The upper front wishbone of a small electric vehicle is a flat steel plate. Something must fix a bought ball joint to its outer end.

Distances are from the ball's centre, inward along the joint's shank.
- The shank is M18 x 1.5 and 32 mm long. Its lock nut bears at 25 mm.
- The plate is 8 mm thick, with its underside 12.5 mm above the shank's axis. It ends at 33 mm, is 52 mm wide there, and has a large opening that begins at 65 mm.
- In a hard stop the ball is pushed 2.5 kN fore and aft.
- Screwing the joint in or out must remain possible for setting the wheel.
- The place is exposed to spray and stones. The yearly need is 400.

A block under the plate, tapped for the shank, is the simplest answer. I saw it from 40 x 25 mm flat bar, so only the thread needs machining, in a jig. S355 matches the running gear's load and welds well.

Its length is 32 mm, so the whole shank engages, at 1.8 times its diameter. It lies between 25 and 57 mm from the ball, which leaves 8 mm to the plate's opening for a weld.

The height of 25 mm puts the thread's axis 12.5 mm under the plate. That leaves only 3.5 mm of steel between thread and plate, where the weld's heat would pull a finished thread out of round. So the thread is tapped after welding. The width of 40 mm leaves 11 mm of steel on each side of the thread, where the push from braking bends it: 2.5 kN x 33 mm is 83 N m where the plate begins, and about 13 MPa in the block. The plate is 6 mm wider on each side, so a fillet weld has a ledge to lie on.

The part in build123d (millimetres):

```python
"""Joint boss. A flat bar under the wishbone's plate, with a fillet weld all round.
z runs along the thread's axis toward the ball: z = 0 is the inner end, 57 from the ball's centre. y points up to the plate."""

from build123d import *

PIVOT_TUBE_D = 25
BOSS_START, BOSS_END, BOSS_WIDTH, BALL_SHANK = {"lower": 85, "upper": 138}, 170, 40, 18
CUT = Mode.SUBTRACT
X, Y, Z = Vector(1, 0, 0), Vector(0, 1, 0), Vector(0, 0, 1)


def across(axis, at):
    """The plane square to an axis: its sketch is drawn in (y, z), (x, z) or (x, y)."""
    return {"x": Plane.YZ.offset(at), "y": Plane.XZ.offset(-at), "z": Plane.XY.offset(at)}[axis]


def outline(corners):
    """A face through corners (u, v) or (u, v, radius)."""
    with BuildSketch(mode=Mode.PRIVATE) as sketch:
        face = Face(Wire.make_polygon([c[:2] for c in corners]))
        add(face if face.normal_at().Z > 0 else -face)
        for corner in corners:
            if len(corner) > 2 and corner[2]:
                fillet(sketch.vertices().sort_by_distance((*corner[:2], 0))[0], corner[2])
    return sketch.sketch.face()


def window(u, v, radius=0):
    return outline([(u[0], v[0], radius), (u[1], v[0], radius), (u[1], v[1], radius), (u[0], v[1], radius)])


def disc(d, u=0, v=0):
    return Face(Wire.make_circle(d / 2, Plane((u, v, 0))))


def prism(face, axis, span, mode=Mode.ADD):
    low, high = sorted(span)
    extrude(across(axis, low) * face, amount=high - low, dir={"x": X, "y": Y, "z": Z}[axis], mode=mode)


def block(x, y, z, mode=Mode.ADD, radius=0):
    prism(window(sorted(x), sorted(y), radius), "z", z, mode)


def rounds(d, spots, axis, span, mode=Mode.ADD):
    low, high = sorted(span)
    extrude([across(axis, low) * disc(d, *spot) for spot in spots], amount=high - low, dir={"x": X, "y": Y, "z": Z}[axis], mode=mode)


def holes(d, spots, axis="z", span=(-2000, 2000)):
    rounds(d, spots, axis, span, CUT)


def pair(value, middle=0):
    return (middle - value, middle + value)


which = "upper"

length = BOSS_END - BOSS_START[which]
with BuildPart() as boss:
    block(pair(BOSS_WIDTH / 2), pair(PIVOT_TUBE_D / 2), (0, length))
    holes(BALL_SHANK, [(0, 0)], "z", (length - 34 if which == "lower" else 0, length))

result = boss.part
```
